Each toy robot has two legs that a child pulls off and plugs back in. We need the shin between foot and belly. Heights are from the floor, on the leg's own axis, in mm.

At the top, the belly has a socket that is 3.8 wide at its mouth, narrows to 3.7 at a height of 30 and ends at 33.6. A rubber ring, 3.2 bore and 1 thick, sits in it at 30.55, in a groove 5.2 across. The belly's face round the socket is 8.4 wide and slopes: it crosses the axis at 26.3 and rises outward at 25°. That slope should set which way the foot points.

At the bottom, an ankle piece has its top at 19.2 and a 5.8 hole right through it. Below it, from 15 down to 11.6, the foot has a socket 5.6 across with two flats 5 apart, facing front and back. That joint is permanent.

The robot weighs 93 g, and it falls off tables. 400,000 a year.

The post is 7.2 mm across, and its top is cut at 25° to match the belly. Twist the leg and the slopes ride up on each other, so it only seats with the foot pointing the right way. No key is needed in the socket.

Above the slope is a round-nosed peg, 3.7 mm at its root with 0.5° of taper. It ends at 33.3, 0.3 mm short of the socket's end, so the load goes through the slope and not the tip. At the ring the peg is about 3.6 mm across and squeezes the rubber by a fifth, which is meant to hold the leg but let it go in a fall.

It lets go only along the peg, though. A blow on the side of the foot bends the peg instead: 7 N at the sole, under eight times the robot's weight, acts 26.3 mm below the peg's root and brings it to 38 MPa, about where ABS yields. A fall from a table gives more, and at a sharp corner ABS snaps. So the root has a radius of 0.4 mm, and the belly's designer is asked for a chamfer of 0.7 mm round the socket's mouth to clear it, which leaves the slopes a seat at least 0.5 mm wide all round. Drops onto the side of the foot must still show whether ABS is tough enough, or whether the post needs PC/ABS.

Downward, a spigot of 5.5 mm with flats 4.9 apart passes through the ankle piece and is cemented in the foot. The post's shoulder clamps the ankle piece.

A 2.8 mm core from below avoids sink marks and saves weight, and leaves the peg solid. It is moulded in ABS, which takes cement.

The part in CadQuery (millimetres):

```python
"""Leg post."""

import math
import cadquery as cq

CORE_DRAFT = 0.6
SEAT = 0.1
ROOM = 0.3  # between moulded faces that several tolerances lie between
HIP_Z = 26.3
HIP_SLOPE = 25
PEG_D = 3.7
PEG_ROOT = 24.3
SOCKET_TOP = 33.6
ANKLE_TOP = 19.2
POST_LEG_D = 7.2
SPIGOT_D = 5.6
SPIGOT_FLATS = 5
SPIGOT_Z = 11.6
LEG_CORE_D = 2.8


def tan(degrees):
    return math.tan(math.radians(degrees))


def flatted(d, flats, z):
    """A round with two flats that face front and back."""
    r, y = d / 2, flats / 2
    x = math.sqrt(r**2 - y**2)
    return (
        cq.Workplane("XY", origin=(0, 0, z))
        .moveTo(-x, -y)
        .lineTo(x, -y)
        .threePointArc((r, 0), (x, y))
        .lineTo(-x, y)
        .threePointArc((-r, 0), (-x, -y))
        .close()
    )


def peg(z, d, length, draft):
    """A round pin, or the core of a hole: d across at its root, narrowing by the draft, domed at its tip."""
    r = d / 2 - length * tan(draft)
    return (
        cq.Workplane("XZ", origin=(0, 0, z))
        .lineTo(d / 2, 0)
        .lineTo(r, length - r)
        .threePointArc((r * math.sqrt(0.5), length - r + r * math.sqrt(0.5)), (0, length))
        .close()
        .revolve(360, (0, 0), (0, 1))
    )


def spigot(z, d, flats, length):
    """A plug that points down, with two flats against turning and a lead-in."""
    lead = 0.4
    tip = z - length
    inset = 2 * lead * tan(25)
    lead_in = cq.Solid.makeLoft(
        [
            flatted(d, flats, tip + lead).val(),
            flatted(d - inset, flats - inset, tip).val(),
        ]
    )
    return flatted(d, flats, tip + lead).extrude(length - lead).union(cq.Workplane(obj=lead_in))


def hip_plane(x):
    """The slanted joint between the leg and the belly; it sets which way the foot points."""
    return cq.Plane(origin=(x, 0, HIP_Z), xDir=(0, 1, 0), normal=(-tan(HIP_SLOPE), 0, 1))


def leg_core():
    return peg(SPIGOT_Z, LEG_CORE_D, HIP_Z - 1.6 - SPIGOT_Z, CORE_DRAFT)


part = (
    cq.Workplane("XY", origin=(0, 0, ANKLE_TOP))
    .circle(POST_LEG_D / 2)
    .extrude(10)
    .cut(cq.Workplane(hip_plane(0)).rect(20, 20).extrude(10))
    .faces(">Z")
    .edges()
    .fillet(0.4)
)
part = part.union(peg(PEG_ROOT, PEG_D, SOCKET_TOP - ROOM - PEG_ROOT, 0.5))
# A blow on the side of the foot bends the peg at its root; a 0.7 mm chamfer on the socket's mouth clears this radius
part = part.edges(
    cq.selectors.BoxSelector((-2.5, -2.5, HIP_Z - 2), (2.5, 2.5, HIP_Z + 2), boundingbox=True)
).fillet(0.4)
# The spigot goes through the ankle piece into the foot
part = part.union(spigot(ANKLE_TOP, SPIGOT_D - SEAT, SPIGOT_FLATS - SEAT, ANKLE_TOP - SPIGOT_Z))
part = part.cut(leg_core())

result = part
```
